Herbicide at 3 bar must reach six spray valves in a row under a robot, each with a 4 mm bore, and this part shares it out and carries the valves, which weigh 260 g apiece. They hang 100 mm apart, at ±50, ±150 and ±250 mm from the middle, from stainless weld-on sockets 16 mm across; a seventh socket on top, at -150 mm, brings the supply. Flat stainless plates, 70 mm wide and 560 mm apart, hold the part and close its ends. Every valve should see the same pressure, mud and chemicals splash the outside, and two are needed a year.

One stainless tube can be both pipe and beam. Square tube suits it better than round, because each socket stands on a flat face and can be welded all round without being shaped to fit.

The tube is 25 mm square with a 3 mm wall. Its 19 x 19 mm bore is 361 mm², nearly five times the 75 mm² of six open valves, so little pressure is lost along it. The flats are wide enough for the 16 mm sockets. Grade 304 resists the spray and welds to the plates and sockets. The tube is sawn to 560 mm and drilled with seven 7 mm ports, six below and one above. The end plates then seal it.

CAD program (FreeCAD, mm):

```python
"""Boom."""

import FreeCAD as App
import Part
from FreeCAD import Vector

TUBE_WALL = 3
NOZZLES, NOZZLE_PITCH = 6, 100  # their spots meet across a ridge of 600
NOZZLE_X = [NOZZLE_PITCH * (k - (NOZZLES - 1) / 2) for k in range(NOZZLES)]
BOOM = 560
BOOM_TUBE = 25
INLET_X = -150
BOOM_PORT = 7
UP = Vector(0, 0, 1)
DOWN = Vector(0, 0, -1)


def holes(shape, d, spots, way, depth):
    return shape.cut([Part.makeCylinder(d / 2, depth, Vector(*p), way) for p in spots])


def box_tube(length, size):
    """Square tube along x."""
    outer = Part.makeBox(length, size, size, Vector(-length / 2, -size / 2, -size / 2))
    long_edges = [e for e in outer.Edges if abs(e.CenterOfMass.x) < 0.001]
    outer = outer.makeFillet(TUBE_WALL, long_edges)
    bore = size - 2 * TUBE_WALL
    inner = Part.makeBox(length + 2 * size, bore, bore, Vector(-length / 2 - size, -bore / 2, -bore / 2))
    return outer.cut(inner)


def make_boom():
    boom = box_tube(BOOM, BOOM_TUBE)
    boom = holes(boom, BOOM_PORT, [(x, 0, -BOOM_TUBE / 2) for x in NOZZLE_X], UP, TUBE_WALL)
    boom = holes(boom, BOOM_PORT, [(INLET_X, 0, BOOM_TUBE / 2)], DOWN, TUBE_WALL)
    return boom.removeSplitter()


result = make_boom()
Part.show(result)
```
